- A drone stands on this leg, which also closes the motor pod from below.
- Datum: motor axis z, motor seat z = 0, x outward along the arm, y aft.
- Pod's lower rim: z = -12.3, 29.2 mm outside, 26.8 mm bore.
- One boss in the pod, at (0, -10.75), has a 2.2 mm hole up to an M2 thread in the motor, which starts at z = 0.
- The ground contact's centre is at (-10.5, 6.9), z = -94.
- A strip antenna, 5 mm wide and 0.6 mm thick, hangs from the pod at (-3.6, 5.4) down to z = -52. It has to radiate through the leg.
- Load: 25 N up at a hard landing; allow the same sideways at the foot.
- Rain, grit, frost.
- 12,000 a year.

An antenna inside rules out metal and carbon fibre. PA6-GF30 lets radio through and takes knocks, and injection moulding makes the hollow shape in one piece.

The leg starts as a 29.2 mm cap under the pod and narrows to 11.5 x 10.5 mm at the ground, with a 1.2 mm wall. The hollow is open at the top and gives the antenna its room. With 25 N sideways at the foot, the 17 x 13.2 mm section 54 mm higher sees 1,350 N mm, about 8 MPa.

Only one screw is available, so it can't stop the cap from shifting. Two 2.6 mm pegs, 2.5 mm high, stand just inside the pod's bore and centre it; adhesive on the rim shares the load. The screw's head sits 1 mm below the joint, and an M2 x 16 reaches the motor's thread.

The leg leans, so it leaves the mould along its own length. Screw well and pegs flare by 6.8 degrees to come free with it.

Rain that enters the arm at its open hinge end runs down into the pod and on into the leg. A closed foot would keep it to freeze, and at a depth of 41 mm it would reach the antenna. So a 3 mm hole through the middle of the foot's 1.1 mm floor drains the leg, drawn along the leg like the rest.

The model, in build123d:

```python
"""Front left leg.

The origin is the brief's, on the motor axis at the seat, but z runs along the leg: the foot leans 5 degrees inboard and 3.6 aft of the motor axis.
"""

import functools
from collections import namedtuple
from math import acos, cos, hypot, radians, sin, tan
from build123d import *

Arm = namedtuple("Arm", "pin heading tilt offset seam kink roll bumper reach screw swing hand")
FRONT = Arm((43, -43, 89.5), -20, 5, 0, 33, 4, 4.5, 100.5, 7, 90, 107.5, -1)
POD_D = 29.4
LEG_ROWS = [(-12.3, 0, 0, 29.2, 29.2, 14.4), (-14.3, 0, 0, 28.8, 28.8, 14.2), (-17.5, -1.2, -1.4, 24, 22, 10.6),
            (-23, -2.2, -2.7, 20.5, 15.6, 7.6), (-40, -4.2, -3.6, 17, 13.2, 6.4), (-93.9, -10.5, -6.9, 11.5, 10.5, 5.1)]
FOOT_ROWS = [*LEG_ROWS[:2], (-16.3, 2.2, 0.7, 22.5, 22, 10.6), (-19, 5.4, 1.7, 15.5, 14.5, 7), (-24, 6.6, 2.2, 12.6, 12, 5.8), (-38.2, 7.3, 2.4, 10.4, 10, 4.8)]
LEG_SCREW_SEAT, LEG_LEAN = -13.3, (3.6, 5)  # the front leg's lean, aft and inboard
LEG_PEGS, LEG_PEG = (150, 300), 2.6  # they centre a front leg in its pod
LEG_DRAIN = 3  # the hole in a front leg's foot that lets rain out
Motor = namedtuple("Motor", "base flange tube circle thread")
LIFT_MOTOR = Motor(26, 3.2, 12, 21.5, 2)


def corner(before, at, after):
    """The unit vectors from a corner to its neighbours, and half the angle between them."""
    u, v = ((Vector(*p[:2]) - Vector(*at[:2])).normalized() for p in (before, after))
    return u, v, acos(max(-1, min(1, u.dot(v)))) / 2


def around(points):
    return zip(points[-1:] + points[:-1], points, points[1:] + points[:1])


def sketch(points, z=0, on=Plane.XY):
    """A face through corners (x, y) or (x, y, radius), at height z over a plane."""
    bends, edges = [], []
    for before, at, after in around(points):
        u, v, half = corner(before, at, after)
        tip, r = Vector(*at[:2], z), at[2] if len(at) > 2 else 0
        bends.append((tip + u * r / tan(half), tip + (u + v).normalized() * (r / sin(half) - r), tip + v * r / tan(half)))
    for bend, following in zip(bends, bends[1:] + bends[:1]):
        if (bend[0] - bend[2]).length > 1e-6:
            edges.append(Edge.make_three_point_arc(*bend))
        if (bend[2] - following[0]).length > 1e-6:
            edges.append(Edge.make_line(bend[2], following[0]))
    return on * Face(Wire(edges))


def inset(points, by):
    """The same outline, moved inward all round."""
    turning = sum(a[0] * b[1] - a[1] * b[0] for _, a, b in around(points))
    moved = []
    for before, at, after in around(points):
        u, v, half = corner(before, at, after)
        convex = 1 if v.cross(u).Z * turning > 0 else -1
        p = Vector(*at[:2]) + (u + v).normalized() * convex * by / sin(half)
        moved.append((p.X, p.Y, max(at[2] - convex * by, 0.2) if len(at) > 2 and at[2] else 0))
    return moved


def oblong(length, width, radius=0, at=(0, 0)):
    return [(at[0] + i * length / 2, at[1] + j * width / 2, radius) for i, j in ((1, -1), (1, 1), (-1, 1), (-1, -1))]


def polar(radius, angle):
    return radius * cos(radians(angle)), radius * sin(radians(angle))


def circle_of(count, diameter, first=0):
    return [polar(diameter / 2, first + k * 360 / count) for k in range(count)]


def pegs(spots, z0, z1, d, draft=0, on=Plane.XY):
    """Round bosses or holes of diameter d at z0 that narrow toward z1."""
    long, way = abs(z1 - z0), on.z_dir * (1 if z1 > z0 else -1)
    planes = [Plane(on.from_local_coords((*spot[:2], z0)), x_dir=on.x_dir, z_dir=way) for spot in spots]
    if draft:
        return [Solid.make_cone(d / 2, d / 2 - long * tan(radians(draft)), long, plane) for plane in planes]
    return [Solid.make_cylinder(d / 2, long, plane) for plane in planes]


def cut(*solids):
    add([s for group in solids for s in (group if isinstance(group, list) else [group])], mode=Mode.SUBTRACT)


def row_at(rows, at):
    """The row at a station, on curves through the given rows that never overshoot them."""
    steps = [b[0] - a[0] for a, b in zip(rows, rows[1:])]
    rates = [[(v - u) / h for u, v in zip(a, b)] for a, b, h in zip(rows, rows[1:], steps)]
    slopes = [rates[0], *([2 * p * q / (p + q) if p * q > 0 else 0 for p, q in zip(a, b)] for a, b in zip(rates, rates[1:])), rates[-1]]
    k = max([0] + [i for i, h in enumerate(steps) if (at - rows[i][0]) / h > 0])
    t, h = (at - rows[k][0]) / steps[k], steps[k]
    return [(1 + 2 * t) * (1 - t) ** 2 * a + t * (1 - t) ** 2 * h * p + t * t * (3 - 2 * t) * b + t * t * (t - 1) * h * q
            for a, b, p, q in zip(rows[k], rows[k + 1], slopes[k], slopes[k + 1])]


def stations(first, last, count):
    return [first + (last - first) * k / (count - 1) for k in range(count)]


def flowing(faces):
    return Solid.make_loft([face.outer_wire() for face in faces])


def motor_screws(arm):
    return circle_of(3, LIFT_MOTOR.circle, arm.screw)


def leg_screws(arm):
    """The motor screws that also pass through the leg; the front leg hides the other two."""
    return motor_screws(arm)[:1 if arm is FRONT else 3]


@functools.cache
def leg_body(arm, wall=0.0):
    """A pod's lower cap, drawn out into the leg; with a wall, the room inside it."""
    rows = LEG_ROWS if arm is FRONT else FOOT_ROWS
    steps = [hypot(b[0] - a[0], (b[4] - a[4]) / 2) for a, b in zip(rows, rows[1:])]
    run = [(sum(steps[:k]), *row) for k, row in enumerate(rows)]
    faces = []
    for s in stations(0, 1, 26):
        _, z, x, y, long, wide, r = row_at(run, sum(steps) * s ** 1.5)
        faces.append(sketch(inset(oblong(long, wide, min(r, wide / 2 - 0.15), (x, y)), wall), z + 0.9 * wall))
    return flowing(faces)


def leg_axis(arm, hand=1):
    """A leg's own coordinates in the motor's: z runs along the leg, the way it leaves its mould."""
    return Rot(-hand * LEG_LEAN[0], LEG_LEAN[1], 0) if arm is FRONT else Location()


def arm_leg(arm):
    top, spots, own = LEG_ROWS[0][0], leg_screws(arm), leg_axis(arm).inverse()
    flare, on = 6.8 if arm is FRONT else 0, Plane(own)
    with BuildPart() as leg:
        add(own * leg_body(arm))
        cut(own * leg_body(arm, 1.2))
        add([boss & own * leg_body(arm, 0.6) for boss in pegs(spots, top, top - 6, 6.2 - flare / 10, -flare, on)])
        if arm is FRONT:
            spots_ = [polar((POD_D - 2.6 - LEG_PEG) / 2 - 0.1, angle) for angle in LEG_PEGS]
            add([root & own * leg_body(arm, 0.6) for root in pegs(spots_, top, top - 6, LEG_PEG, -flare, on)] + pegs(spots_, top, top + 2.5, LEG_PEG, flare, on))
            x, y, z = (own * Pos(*LEG_ROWS[-1][1:3], LEG_ROWS[-1][0])).position  # the middle of the foot's underside
            cut(pegs([(x, y)], z - 1, z + 2, LEG_DRAIN))
        cut(pegs(spots, LEG_SCREW_SEAT, top - 14, 4.2, -flare, on), pegs(spots, top + 0.2, top - 3, 2.3, -flare, on))
    return leg.part


piece = arm_leg(FRONT)
plane = Plane.XZ

with BuildPart() as part:
    add(piece.mirror(plane))

result = part.part
```
